- Connects a hydraulic cylinder to the feed shoe that carries chlorine granules to a tablet press's die.
- Shoe: welded from 10 mm plates of stainless 316, and coated after welding. This part becomes one with its flat rear wall, on the cylinder's axis, 45 mm above the table.
- Rod end: thread M16 x 1.5, 28 mm long, then a shoulder. The shoulder stands 32 mm behind the shoe's rear wall.
- A locknut, 8 mm thick and 24 mm across flats, goes between this part and the shoulder, with 2 mm to spare for setting.
- Force: 5 kN pushing (1,257 mm² at 40 bar), 3.5 kN pulling, 8 cycles a minute.
- Room: the table lies 45 mm below the axis, and the shoe's cover plate 47 mm above it.
- One a machine, 60 machines a year.

The shoe's wall is only 10 mm thick, and a thread through it would open into the granules. A threaded boss on the outside keeps the wall whole. It is turned from 316, like the shoe that it is welded to.

Between wall and shoulder there are 32 mm. Less the nut's 8 mm and 2 mm for setting, 22 mm remain for the boss. The rod's thread then enters by 28 - 2 - 8 = 18 mm, more than its own diameter, and its tip stops 4 mm short of the wall. The shoe can so be set 2 mm nearer the cylinder without the rod touching the wall.

With about half of the thread's cylinder in shear, 5,000 N / (3.14 x 16 x 18 x 0.5) is 11 MPa.

The outside is 35 mm. The locknut measures 27.7 mm over its corners, so it seats fully, and the weld has a 110 mm run round the foot.

The model, in FreeCAD:

```python
"""Shoe boss."""

import FreeCAD as App
import Part
from FreeCAD import Vector

ROD_END_THREAD = (16, 1.5)
SHOE_BOSS_D = 35
SHOE_BOSS_L = 22

inner = ROD_END_THREAD[0]
outer = SHOE_BOSS_D
length = SHOE_BOSS_L

boss = Part.makeCylinder(outer / 2, length)
bore = Part.makeCylinder(inner / 2, length + 2, Vector(0, 0, -1))

result = boss.cut(bore)
Part.show(result)
```
